A push-pull link for the right flank of a walking toy, from a crank to the tail's lever. All distances are outward from the toy's middle plane.
- At the crank: a 5 mm ABS pin that makes full turns. Its draft leaves 4.9 mm where this link runs. This link has the space from 14.1 mm, where another link's eye of 14.4 mm diameter turns on the same pin, to a cap at 16.9 mm.
- At the lever: a 2.6 mm polycarbonate pin, parallel and 25.2 mm away, reaching in from a shoulder at 14.3 mm to 9.6 mm.
- Load: 6 N either way, 39 cycles a minute.
- Dry joints, sunny windowsill.
- Make 30,000 a year.

The two pins offer their room at different depths: the eye must lie outside 14.1 mm and the sleeve inside 14.3 mm. The arm therefore slants inward. It starts to slant 8 mm from the crank pin, just past the 7.2 mm radius of the other link's eye, and is flat again at 21.5 mm.

The middles of eye and sleeve are 3.3 mm out of line, so a 6 N pull also bends the arm by up to 20 N mm. The arm thins from 2.1 to 1.5 mm, and a decorative groove and panel are sunk 0.4 mm into it. At the thinnest place that gives about 16 MPa. ABS bears about 40 MPa once, but this load comes back some 2,300 times an hour, and over millions of cycles ABS bears only some 10 to 15 MPa. An ABS arm may crack there in time, and an ABS eye would wear on the dry ABS crank pin. So the link is moulded in UV-stabilised acetal, which bears about 25 MPa for as long and runs well dry. The model below has the finished sizes, and the mould is cut about 2% larger for acetal's shrinkage.

The piece is injection moulded, with both bores along the pull. The eye is 2.4 mm wide, with about 0.3 mm of play on the drafted crank pin, and the sleeve 3.8 mm long, with 0.2 mm. A relief behind the eye keeps its wall at 1.5 mm.

CAD program (CadQuery, mm):

```python
"""Right tail link, drawn for the left flank and then mirrored.

Moulded in UV-stabilised acetal. Sizes are those of the finished piece: the mould, not the model, allows for shrinkage of about 2%.

The crank pin's axis is Z and the lever's pin lies along +X. Z = 0 is the toy's middle plane, and outward is -Z in the finished piece.
"""

import math
import cadquery as cq

WALL = 1.2
CORE_DRAFT = 0.6  # on the sleeve's outside; both bores are straight
PLAY = 0.2  # on the diameter of a running pin
LEAD_IN = 0.3
LINK = 25.2
CRANK_PIN_D = 5
EYE_D, EYE_WIDTH = 14.4, 2.4
TAIL_EYE = 14.3
LINK_PLATE = 1.5
SLEEVE_D, SLEEVE_IN, SLEEVE_OUT = 5, 10.3, 14.1
TAIL_LINK_SET = [(8, TAIL_EYE), (21.5, SLEEVE_OUT - LINK_PLATE)]  # its arm slants in from the outer eye to the sleeve
LOUVRE_PITCH = 1.9
NOTCHES, NOTCH_PITCH, CROSS_RIBS = 5, 2, 4
LEVER_PIN_D = 2.6


def stud(x, d, start, end, taper=CORE_DRAFT):
    """A round boss or hole, d across at the height start and narrowing toward the height end."""
    height = abs(end - start)
    return cq.Solid.makeCone(
        d / 2,
        d / 2 - height * math.tan(math.radians(taper)),
        height,
        cq.Vector(x, 0, start),
        cq.Vector(0, 0, end - start),
    )


def socket(x, d, start, end):
    """A straight hole with a lead-in at its mouth."""
    mouth = stud(x, d + LEAD_IN, start, start + math.copysign(LEAD_IN + 0.1, end - start), 27)
    return cq.Workplane("XY", origin=(x, 0, start)).circle(d / 2).extrude(end - start).union(mouth)


def link_ends(part, eye):
    """Adds a link's eye, from the height eye outward, and its sleeve."""
    level = cq.Workplane("XY", origin=(0, 0, eye))
    relief = (
        level.circle(EYE_D / 2 - WALL)
        .circle(CRANK_PIN_D / 2 + WALL + 0.1)
        .extrude(EYE_WIDTH - LINK_PLATE)
    )
    return (
        part.union(cq.Workplane("XY", origin=(0, 0, eye)).circle(EYE_D / 2).extrude(EYE_WIDTH))
        .union(stud(LINK, SLEEVE_D, SLEEVE_OUT - LINK_PLATE, SLEEVE_IN))
        .union(stud(LINK, SLEEVE_D, SLEEVE_OUT - LINK_PLATE, SLEEVE_OUT))
        .cut(relief)
        .cut(socket(0, CRANK_PIN_D + PLAY, eye, eye + EYE_WIDTH))
        .cut(socket(LINK, LEVER_PIN_D + PLAY, SLEEVE_OUT, SLEEVE_IN))
    )


def make_left_tail_link():
    (x0, z0), (x1, z1) = TAIL_LINK_SET
    z_face = z0 + EYE_WIDTH - 0.3
    face = cq.Plane(
        origin=(x0, 0, z_face),
        xDir=(x1 - x0, 0, SLEEVE_OUT - z_face),
        normal=(z_face - SLEEVE_OUT, 0, x1 - x0),
    )

    notched = [
        (x0 + x + NOTCH_PITCH * k, y + 0.1 * k)
        for k in range(NOTCHES)
        for x, y in ((0, -3.9), (1.2, -3.85), (1.6, -3.3))
    ]
    profile = (
        cq.Workplane("XZ")
        .polyline([
            (0, z0), (x0, z0), (x1, z1), (LINK + 1, z1),
            (LINK + 1, SLEEVE_OUT), (x1, SLEEVE_OUT), (x0, z_face), (0, z_face),
        ])
        .close()
        .extrude(5, both=True)
    )
    part = (
        cq.Workplane("XY", origin=(0, 0, z1))
        .polyline([(4, -4), *notched, (22.5, -2.8), (LINK, -2.3), (LINK, 2.3), (21, 2.8), (4, 3.9)])
        .close()
        .extrude(5)
        .intersect(profile)
    )

    # A long groove, and a sunk panel with cross ribs
    sunk = (
        cq.Sketch()
        .push([(6.8, -1.9)])
        .slot(12 - 1, 1, angle=2)
        .reset()
        .polygon([(0.6, -0.4), (12.6, -0.1), (12.6, 1.8), (0.6, 2.6), (0.6, -0.4)])
        .push([(2 + LOUVRE_PITCH * k, 1.9) for k in range(CROSS_RIBS)])
        .rect(0.9, 2.2, mode="s")
        .reset()
    )
    for area in sunk.moved(face.location):
        part = part.cut(cq.Workplane(obj=cq.Solid.extrudeLinear(area, cq.Vector(0, 0, -0.4))))

    return link_ends(part, TAIL_EYE)


piece = make_left_tail_link()

result = piece.mirror("XY")
```
